Design the outer shell of a toy dinosaur's right thigh, 60,000 a year. It closes an inner frame along a flat, upright joint and grips the foot between the two. From the ankle screw's axis, forward and up, the frame's rim follows two merged ovals: 56 x 48 mm at (7, 19), falling 18° forward, and 38 mm round at (4, 4). Both are cut off level 8 mm below the axis, where the foot begins.

The frame's posts are 4.3 mm thick, with a 0.3 mm chamfer at the tip, and take 2.3 mm screws from outside. One at (9.5, 30) ends 1 mm past the joint, and one at (0, 0) ends 2.4 mm past it, through the foot's tab. A third, at (9, 0), has no screw and ends 1.3 mm past the joint, also through the tab. That tab is up to 2.6 mm thick, centred on the joint, 18.6 wide from 4.8 behind the axis, and 4.5 high above it. The leg slides 8 mm back and forth beside the body. A child may pull the foot with 90 N.

What shows is a rounded muscle, and what works is two screw seats and a slot. One ABS shell, injection moulded with a 1.7 mm wall, does both. It bulges about 18 mm from the joint and leans in slightly, so it leaves the mould without slides.

At each screw a 7.2 mm tube runs in from the skin, with a 5 mm well that sinks the head out of sight. Its mouth takes the last 1 mm of the frame's post. At the ankle this supports the post on both sides of the foot's tab, not only from the frame. Post and mouth each have a 0.3 mm lead-in, so 0.4 mm of that 1 mm bears. Even half of the 90 N on it gives 45 / (4.3 x 0.4) = 26 MPa, and ABS yields at about 40 MPa.

The ankle's tube stops 1.4 mm short of the joint, because half of the tab lies there. For the same reason the bottom edge has a slot 1.45 mm deep, which leaves the tab 0.15 mm.

CAD program (build123d, mm):

```python
"""Thigh right. x forward, y up, z outward from the joint; the ankle screw's axis is at x = -14, y = 36."""

import functools
import math
from build123d import *

THIN = 1.7  # the shell's wall
DRAFT = 0.7  # degrees, on posts and ribs
LEAN = 0.03  # draft of the sculpted skins, as a slope
SKIRT, RELIEF_FADE = 3, 10  # a skin runs this far past its parting; its relief reaches full height this far above it
FAR = 60  # beyond any wall
PILOT_D = 1.85
CLEAR_D = 2.5
POST_D, TUBE_D, WELL_D = 4.3, 7.2, 5.0  # screw post, the tube round a well, the well
SPIGOT, SEAT = 1.0, 2.8  # a post enters its tube; a screw head bears this far above the joint
USUAL = 8
LEAD = 0.3
THIGH = (((-7, 0, 55, 28, 18, 24, -18, 2.2, 1), (-10, 0, 40, 19, 15, 19, 0, 2, 12)), (), ((-9, 52), (-6, 51)), (27, 20, 28), (26, 26))
ANKLE = 28
THIGH_SCREW, ANKLE_SCREW, ANKLE_PEG, TAB_T = (-4.5, 66), (-14, 36), (-5, 36), 2.6


def sin(a):
    return math.sin(math.radians(a))


def cos(a):
    return math.cos(math.radians(a))


def tan(a):
    return math.tan(math.radians(a))


def depth_in(lumps, x, h, z):
    """How far a point lies outside the blended lumps; they lean in from the parting by LEAN, the draft."""
    f = 1000
    for cx, ch, cz, rx, rh, rz, tilt, n, blend in lumps:
        c, s = cos(tilt), sin(tilt)
        u, v, w = abs((x - cx) * c + (z - cz) * s) / rx, max(h - ch, 0) / rh, abs((z - cz) * c - (x - cx) * s) / rz
        m = (u ** n + v ** n + w ** n) ** (1 / n)
        d = (m - 1) / math.hypot((u / m) ** (n - 1) / rx, (v / m) ** (n - 1) / rh, (w / m) ** (n - 1) / rz) if m > 1e-6 else -min(rx, rh, rz)
        d = d if blend > 0 else -d
        f = (min(f, d) if blend > 0 else max(f, d)) - max(1 - abs((f - d) / blend), 0) ** 3 * blend / 6
    return f + LEAN * h


def skin_point(lumps, start, way, inset):
    """Where a line from start leaves the lumps, inset under their skin."""
    out = lambda t: depth_in(lumps, *(p + t * q for p, q in zip(start, way))) + inset
    a, b = 0, 0.5
    fa, fb = out(a), out(b)
    while fb < 0:
        a, fa, b = b, fb, b + min(max(-fb, 0.5), 6)
        fb = out(b)
    for _ in range(5):
        t = a - fa * (b - a) / (fb - fa)
        f = out(t)
        a, fa, b, fb = (t, f, b, fb) if f < 0 else (a, fa, t, f)
    return [p + t * q for p, q in zip(start, way)]


@functools.cache
def dabs(relief):
    """A relief's lines as a row of soft dabs: x, z, height, width."""
    row = []
    for width, path in relief:
        row += [(*path[0], width)] if len(path) == 1 else []
        for a, b in zip(path, path[1:]):
            length = math.dist(a[:2], b[:2])
            count = math.ceil(2 * length / width)
            for k in range(count):
                x, z, high = (u + (v - u) * (k + 0.5) / count for u, v in zip(a, b))
                row.append((x, z, high * length / count / width / math.sqrt(math.pi), width))
    return row


def raised(relief, x, h, z):
    """A point of the skin lifted by the relief, which fades out toward the parting."""
    fade = min(max(h / RELIEF_FADE, 0), 1)
    lift = sum(high * math.exp(-q) for px, pz, high, width in dabs(relief) if (q := ((x - px) ** 2 + (z - pz) ** 2) / width ** 2) < 12)
    return x, z, h + lift * fade * fade * (3 - 2 * fade)


def under_skin(skin, past):
    """The solid between a skin and the plane z = -past."""
    stock = Solid.make_box(600, 600, 100, Plane((-300, -300, -past)))
    return sorted(stock.split(skin, Keep.ALL), key=lambda part: part.bounding_box(optimal=False).diagonal)[-2]


@functools.cache
def sculpt(form, inset=0.0, past=0.0):
    """One smooth solid that stands on the plane XY (or reaches past it): the form's skin, or the room inset under it."""
    lumps, relief, spine, (rx, rh, rz), (nu, nv) = form
    if inset > 0:  # fine lines don't show inside
        relief, nu, nv = tuple(line for line in relief if line[0] > 3), max(nu * 2 // 3, 18), max(nv * 2 // 3, 14)
    bow, grid = Edge.make_bezier(*spine), []
    for i in range(nu + 1):
        grid.append([])
        for j in range(nv + 1):
            p, q = 2 * i / nu - 1, 2 * j / nv - 1
            u, v = p * math.sqrt(1 - q * q / 2), q * math.sqrt(1 - p * p / 2)
            r = max(math.hypot(u, v), 1e-9)
            du, dv, dh = rx * u / r * sin(90 * r), rz * v / r * sin(90 * r), rh * cos(90 * r)
            size, k = math.hypot(du, dv, dh), (1 + u) / 2
            at, ahead = bow.position_at(k, PositionMode.PARAMETER), bow.tangent_at(k, PositionMode.PARAMETER)
            start, way = (at.X, -SKIRT, at.Y), ((du * ahead.X - dv * ahead.Y) / size, dh / size, (du * ahead.Y + dv * ahead.X) / size)
            grid[-1].append(raised(relief, *skin_point(lumps, start, way, inset)))
    return under_skin(Shell.make_loft([Wire([Edge.make_spline(row, parameters=list(range(nv + 1)))]) for row in grid]).face(), past)


def post(at, tip, root, d, draft=DRAFT):
    """A round post, or the hole that one leaves: d across at z = tip, and wider by its draft at z = root."""
    wide = d + 2 * abs(root - tip) * tan(draft)
    plane = Plane((*at, tip), z_dir=(0, 0, root - tip), x_dir=(cos(37), sin(37), 0))
    return Solid.make_cone(d / 2, wide / 2, abs(root - tip), plane) if draft else Solid.make_cylinder(d / 2, abs(root - tip), plane)


def turned(at, profile):
    """A solid of revolution about z from its (radius, z) corners."""
    corners = [(0, profile[0][1]), *profile, (0, profile[-1][1])]
    return Solid.revolve(Face(Wire.make_polygon([(r * cos(37), r * sin(37), z) for r, z in corners])), 360, Axis.Z).moved(Pos(*at))


def bore(at, mouth, floor, d, draft=0.55):
    """A hole with a lead-in at its mouth; it is d across half way down."""
    way, more = math.copysign(1, floor - mouth), abs(floor - mouth) / 2 * tan(draft)
    return turned(at, [(d / 2 + more + LEAD + 0.1, mouth - 0.1 * way), (d / 2 + more, mouth + LEAD * way), (d / 2 - more, floor)])


def outline(corners, z=0.0, r=0.0, grow=0.0):
    """A polygon with corners of radius r, grown on all sides."""
    points = [Vector(*p, z) for p in corners]
    turn = math.copysign(1, sum(a.X * b.Y - a.Y * b.X for a, b in zip(points, points[1:] + points[:1])))
    marks = []
    for a, b, c in zip(points[-1:] + points[:-1], points, points[1:] + points[:1]):
        u, v = (b - a).normalized(), (c - b).normalized()
        bend = math.atan2(u.cross(v).Z * turn, u.dot(v))
        out = Vector((u + v).Y, -(u + v).X).normalized() * turn
        tip = b + out * (grow / math.cos(bend / 2))
        radius = r and max(min(r, 0.48 * min((b - a).length, (c - b).length) / math.tan(abs(bend) / 2)) + math.copysign(1, bend) * grow, 0.1)
        run = radius * math.tan(abs(bend) / 2)
        marks.append((tip - u * run, tip - out * math.copysign(radius / math.cos(bend / 2) - radius, bend), tip + v * run))
    edges = []
    for mark, after in zip(marks, marks[1:] + marks[:1]):
        edges += ([Edge.make_three_point_arc(*mark)] if r else []) + [Edge.make_line(mark[2], after[0])]
    return Wire(edges)


def block(corners, tip, root, r=0.0, grow=0.0, draft=DRAFT):
    """A prism that has this outline at z = tip and is wider by its draft at z = root."""
    if not draft:
        return Solid.extrude(Face(outline(corners, tip, r, grow)), (0, 0, root - tip))
    return Solid.make_loft([outline(corners, tip, r, grow), outline(corners, root, r, grow + abs(root - tip) * tan(draft))], ruled=True)


def span(x0, x1, y0, y1):
    return [(x0, y0), (x1, y0), (x1, y1), (x0, y1)]


def screw_columns(places, side, joint=0.0):
    """What stands in a half shell at its screws: tubes in the right or outer half, posts in the other."""
    return [post(p, joint if side > 0 else -5, FAR, TUBE_D if side > 0 else POST_D - 0.08, 0.55) for p in places]


def screw_holes(places, side, joint=0.0):
    if side < 0:
        return [bore(p, -joint - SPIGOT, USUAL - SEAT - joint + 0.7, PILOT_D) for p in places]
    steps = (POST_D / 2 + 0.5, -0.1), (POST_D / 2 + 0.1, LEAD), (POST_D / 2 + 0.1, SPIGOT), (CLEAR_D / 2, SPIGOT), (CLEAR_D / 2, SEAT), (WELL_D / 2, SEAT), (WELL_D / 2 + FAR * tan(0.55), FAR)
    return [turned(p, [(r, joint + z) for r, z in steps]) for p in places]


def ankle_cut(inset):
    return block(span(-FAR, FAR, 0, ANKLE + inset), -5, FAR, draft=0.6)


def thigh_body(inset=0.0, past=0.0):
    return sculpt(THIGH, inset, past) - ankle_cut(inset)


def tab_slot():
    return block(span(ANKLE_SCREW[0] - 5.3, ANKLE_PEG[0] + 5.3, ANKLE - 2, ANKLE + 4), TAB_T / 2 + 0.15, -1)


with BuildPart() as shell:
    add(thigh_body())
    add(thigh_body(THIN, 1).cut(*screw_columns([THIGH_SCREW], 1), *screw_columns([ANKLE_SCREW], 1, TAB_T / 2 + 0.1)), mode=Mode.SUBTRACT)
    add([tab_slot(), *screw_holes([THIGH_SCREW], 1), *screw_holes([ANKLE_SCREW], 1, TAB_T / 2 + 0.1)], mode=Mode.SUBTRACT)

result = shell.part
```
